Torque from an aluminium motor rotor has to reach a small steel pinion through this part: 19 N m, reversing constantly, at up to 1,050 rpm in grease. The rotor offers a recess 52 mm across and 6 deep, with six M3 threads at radius 21.5. The pinion has 18 teeth of module 1.25, 20 degrees, shifted by +0.4. Over its last 6 mm the tips are ground down to 24.6 mm; beyond that they stand at 26 mm and must stop against the part's outer face. Gears turn 2 mm outside the recess's rim. The pinion must run true to the rotor. 400 are needed each year.

Aluminium would hammer out under a pinion that reverses all day, so the spline gets its own disc of 42CrMo4, turned and then broached. It fills the recess: 6 mm thick and 51.96 mm across, which centres it on the rotor with 0.04 mm of play.

The spline's bore is 24.64 mm at its outside, so the pinion's ground tips centre it with the same play. The flanks are 0.12 mm freer and only drive. Retaining compound must fill their play when the pinion is fitted: without it they would knock at every reversal, and nothing would keep the pinion from sliding out. The pinion's full teeth at 26 mm cannot enter and stop on the face.

Six M3 screws share 19,000 / 21.5 = 884 N, or 147 N each, which friction under their heads can hold. The heads are countersunk because gears pass 2 mm away. Their sinks leave about 1.1 mm to the rim, the thinnest place of the part.

The model, in FreeCAD:

```python
"""Sun flange. z runs outward along the rotor's axis: the recess's floor lies at z = 7, its rim and the part's outer face at z = 13."""

import math
import FreeCAD as App
import Part
from FreeCAD import Vector

LEAD = 0.5  # lead-in chamfer of seats and shafts
BELL_WEB = (7, 13)
SUN_FLANGE_D, SUN_PILOT_D, SUN_SCREW_R, SUN_SCREWS = 52, 24.6, 21.5, 6
MODULE, PRESSURE_ANGLE, BACKLASH = 1.25, 20, 0.06
SHIFT = 0.4
SUN_TEETH = 18
SLIDE_FIT = 0.04
SPLINE_FIT = 0.12
CLEAR = {3: 3.4, 4: 4.5, 5: 5.5, 6: 6.6, 8: 9}
SINK_D = {3: 6.7, 4: 9, 5: 11.2}


def polar(r, degrees):
    return r * math.cos(math.radians(degrees)), r * math.sin(math.radians(degrees))


def tan(degrees):
    return math.tan(math.radians(degrees))


def half_section(corners):
    """The half section (r, z) of a round piece."""
    points = [Vector(r, 0, z) for r, z in corners]
    return Part.Face(Part.makePolygon(points + points[:1]))


def tooth_flank(teeth, root, tip, thicker, steps=2):
    """Points (radius, half angle) up the involute flank of a tooth."""
    pitch = MODULE * teeth / 2
    base = pitch * math.cos(math.radians(PRESSURE_ANGLE))
    involute = lambda r: math.degrees(math.tan(math.acos(base / r)) - math.acos(base / r))
    half = math.degrees((math.pi * MODULE / 2 + thicker) / (2 * pitch)) + involute(pitch)
    start = max(root, base)
    return [(r, half - involute(r)) for r in (start + (tip - start) * k / steps for k in range(steps + 1))]


def arc(points):
    return Part.Arc(*[Vector(x, y, 0) for x, y in points]).toShape()


def gear(teeth, root, tip, thicker, first=0):
    """An involute wheel, with a tooth at the angle first."""
    flank, step = tooth_flank(teeth, root, tip, thicker), 360 / teeth
    foot = flank[0][1]
    edges = []
    for at in (first + k * step for k in range(teeth)):
        edges.append(arc([polar(r, at - a) for r, a in flank]))
        edges.append(arc([polar(tip, at + k * flank[-1][1]) for k in (-1, 0, 1)]))
        edges.append(arc([polar(r, at + a) for r, a in reversed(flank)]))
        edges.append(arc([polar(root, at + a) for a in (foot, step / 2, step - foot)]))
    return Part.Face(Part.Wire(edges))


def spur(teeth, shift, below=1.25, above=1, more=-BACKLASH):
    """Teeth, root, tip and thickness allowance of a wheel with a profile shift."""
    return teeth, MODULE * (teeth / 2 + shift - below), MODULE * (teeth / 2 + shift + above), 2 * shift * MODULE * tan(PRESSURE_ANGLE) + more


SUN = spur(SUN_TEETH, SHIFT)
SUN_SPLINE = (SUN_TEETH, spur(SUN_TEETH, SHIFT, 0.5)[1], (SUN_PILOT_D + SLIDE_FIT) / 2, SUN[3] + SPLINE_FIT, 0)
SUN_FLANGE_R = (SUN_FLANGE_D - SLIDE_FIT) / 2
SUN_FLANGE_OUTSIDE = [(SUN_FLANGE_R - LEAD, BELL_WEB[0]), (SUN_FLANGE_R, BELL_WEB[0] + LEAD), (SUN_FLANGE_R, BELL_WEB[1])]
SUN_HOLES = [polar(SUN_SCREW_R, k * 360 / SUN_SCREWS) for k in range(SUN_SCREWS)]

flange = half_section([(0, BELL_WEB[0]), *SUN_FLANGE_OUTSIDE, (0, BELL_WEB[1])]).revolve(Vector(0, 0, 0), Vector(0, 0, 1), 360)
flange = flange.cut(gear(*SUN_SPLINE).extrude(Vector(0, 0, BELL_WEB[1])))
hole_r, sink_r = CLEAR[3] / 2, SINK_D[3] / 2
sink_depth = sink_r - hole_r  # 90 degree countersink
for x, y in SUN_HOLES:
    flange = flange.cut(Part.makeCylinder(hole_r, BELL_WEB[1], Vector(x, y, 0)))
    flange = flange.cut(Part.makeCone(hole_r, sink_r, sink_depth, Vector(x, y, BELL_WEB[1] - sink_depth)))

result = flange
Part.show(result)
```
